Design the cover of a small gearbox that turns a robot's side brush. It closes the case, carries the motor on top and steadies the gears. Positions are (x, y) in mm from the brush's axis; depths are below the case's rim.

- Case rim: a band round circles of radius 11.5 at (0, 0), 12.6 at (11.8, 2.1), 12.6 at (18.3, −9.2) and 12.7 at the motor, (26.7, −19.1).
- Two 2.9 mm screws at (−14, 14.5) and (24, 16.5) hold cover and case to the chassis.
- Gear pins, 2 mm: at (11.8, 2.1), tip 3.65 deep, gear top 6.6 deep, tip radius 10.35; at (18.3, −9.2), tip level with the rim, gear top 2.6 deep.
- Output gear on the brush's axis: top 10.6 deep. Snapping a brush on pushes it up with about 30 N.
- Motor: shaft down, centring boss 6.4 × 1.5 high, two M2 threads at radius 8.5.
- Dust and grease; 100,000 a year.

The cover sets the distance between the motor and the first gear, so it must be stiff and hold its size. I mould it in PBT with 30% glass, as a 2 mm plate on the case's outline with two lugs for the screws. A 6.5 mm hole centres the motor, whose boss stays within the plate.

A pillar of 4.2 mm goes down to each gear on a pin and stops 0.2 mm above it. It keeps the gear in its plane and holds the pin's upper end in a blind hole.

A third post takes the 30 N when a brush is snapped on, about 2 MPa. It can't stand on the brush's axis: the neighbouring gear's teeth come within 12 − 10.35 = 1.65 mm of it. So it stands 3.2 mm off, on the far side, and ends 0.2 mm above the output gear. It thickens toward the plate as draft.

The two screws in the lugs can't hold the cover down alone. Both stand on the side away from the motor, and the 30 N acts 15.6 mm outside their line: 30 × 15.6 = 470 N·mm, which would bend the two 2 mm lugs and lift the plate off the rim by roughly 0.3 mm at the post and 0.7 mm at the motor. So a third screw, 2.2 × 6.5 mm, holds the cover to the case across the post from the other two, at (2, −12.7), through a 2.6 mm hole in the plate. It stands 28 mm from their line and takes at most 470 / 28 = 17 N.

I ask the case's designer for its boss: 4.4 mm at the rim, on the inside of the wall and down to the floor, with a 1.7 mm pilot hole 6 mm deep. With draft it is 4.7 mm at its foot, and clears the output gear, of tip radius 9.35, by 12.86 − 9.35 − 2.35 = 1.2 mm.

The push still reaches the chassis through the lugs, but the case's, 1.7 mm thick, now bend together with the cover's. The closed gearbox tips by roughly 0.3 × 2³ / (2³ + 1.7³) = 0.2 mm at the post while a brush is snapped on, and its gears tip with it.

CAD program (CadQuery, mm):

```python
"""Side gear cover. The origin is on the floor under the robot's centre, z up: the brush's axis is at (-102, -99.5), the case's rim at z = 39."""

import math
import cadquery as cq

DRAFT = 0.6
SIDES = (1, -1)
LARGE = dict(clear=3.3)
SMALL = dict(clear=2.6)
CASE_FLOOR = 2
PINION = 12
MODULES = (0.5, 0.6, 0.8)
SMALL_FACE = dict(boss=6.4, screws=8.5, thread=2)  # sizes 320 and 370
BRUSH = (-102, -99.5)
SIDE_WHEEL, SIDE_OUTPUT, SIDE_FLOOR, SIDE_COVER = 40, 36, 24.6, 39
SIDE_SCREWS = [(-116, -85), (-78, -83)]
SIDE_CASE_SCREW = (-100, -112.2)  # holds the cover to the case, across the post from the other two


def polar(radius, angle, centre=(0, 0)):
    return centre[0] + radius * math.cos(math.radians(angle)), centre[1] + radius * math.sin(math.radians(angle))


def bearing_of(a, b):
    return math.degrees(math.atan2(b[1] - a[1], b[0] - a[0]))


def wrap(*circles):
    """The outline of a band laid anticlockwise round circles (x, y, r), at the case's rim."""
    pairs = list(zip(circles, circles[1:] + circles[:1]))
    normals = [bearing_of(a, b) - math.degrees(math.acos((a[2] - b[2]) / math.dist(a[:2], b[:2]))) for a, b in pairs]
    outline = cq.Workplane("XY", origin=(0, 0, SIDE_COVER)).moveTo(*polar(circles[0][2], normals[-1], circles[0]))
    for k, (a, b) in enumerate(pairs):
        sweep = (normals[k] - normals[k - 1]) % 360
        outline = outline.threePointArc(polar(a[2], normals[k] - sweep / 2, a), polar(a[2], normals[k], a))
        outline = outline.lineTo(*polar(b[2], normals[k], b))
    return outline.close()


def post(x, y, z0, z1, draft=DRAFT):
    """A round post from z0 to z1. It narrows on its way by the draft (widens, if negative)."""
    end = 2.1 - abs(z1 - z0) * math.tan(math.radians(draft))
    return (
        cq.Workplane("XZ", origin=(x, y, 0))
        .polyline([(0, z0), (2.1, z0), (end, z1), (0, z1)])
        .close()
        .revolve(360, (0, 0), (0, 1))
    )


def centres(wheel_teeth, module, other=PINION):
    return module * (wheel_teeth + other) / 2


SIDE_LOWER = polar(centres(SIDE_OUTPUT, MODULES[0]), 10, BRUSH)
SIDE_UPPER = polar(centres(SIDE_WHEEL, MODULES[0]), -60, SIDE_LOWER)
SIDE_MOTOR = polar(centres(SIDE_WHEEL, MODULES[0]), -50, SIDE_UPPER)


def motor_screws(motor, first_gear, face=SMALL_FACE):
    return [polar(face["screws"], bearing_of(motor, first_gear) + way * 90, motor) for way in SIDES]


PIN_D, PIN_L = 2, 12

SIDE_PLANES = (SIDE_FLOOR + 0.3, SIDE_FLOOR + 4.3, SIDE_FLOOR + 8.3)  # undersides of its three wheels
SIDE_PINS = [(*SIDE_LOWER, SIDE_FLOOR - 1.25), (*SIDE_UPPER, SIDE_PLANES[1] - 1.9)]

# the plate, with a lug for each outer screw
cover = wrap((*BRUSH, 11.5), (*SIDE_MOTOR, 12.7), (*SIDE_LOWER, 12.6)).extrude(CASE_FLOOR)
for p, q in zip(SIDE_SCREWS, (BRUSH, SIDE_LOWER)):
    cover = cover.union(wrap((*p, 4), (*q, 6)).extrude(CASE_FLOOR))

# holes for the motor's boss and all screws
cover = (
    cover.faces(">Z")
    .workplane(origin=(0, 0, 0))
    .pushPoints([SIDE_MOTOR])
    .hole(SMALL_FACE["boss"] + 0.1)
    .pushPoints(motor_screws(SIDE_MOTOR, SIDE_UPPER))
    .hole(SMALL_FACE["thread"] + 0.3)
    .pushPoints(SIDE_SCREWS)
    .hole(LARGE["clear"])
    .pushPoints([SIDE_CASE_SCREW])
    .hole(SMALL["clear"])
)

# posts that hold the wheels' pins; up to 3 mm they need no draft
for (x, y, foot), wheel in zip(SIDE_PINS, SIDE_PLANES[1:]):
    z0, z1 = SIDE_COVER + 0.1, wheel + 3.7
    cover = cover.union(post(x, y, z0, z1, DRAFT if z0 - z1 > 3 else 0))
    pin = cq.Workplane("XY", origin=(x, y, wheel)).circle(PIN_D / 2 + 0.02).extrude(foot + PIN_L + 0.1 - wheel)
    cover = cover.cut(pin)

# takes the push when a brush is snapped on
cover = cover.union(post(*polar(3.2, 190, BRUSH), SIDE_PLANES[0] + 3.7, SIDE_COVER + 0.1, -DRAFT))

result = cover
```
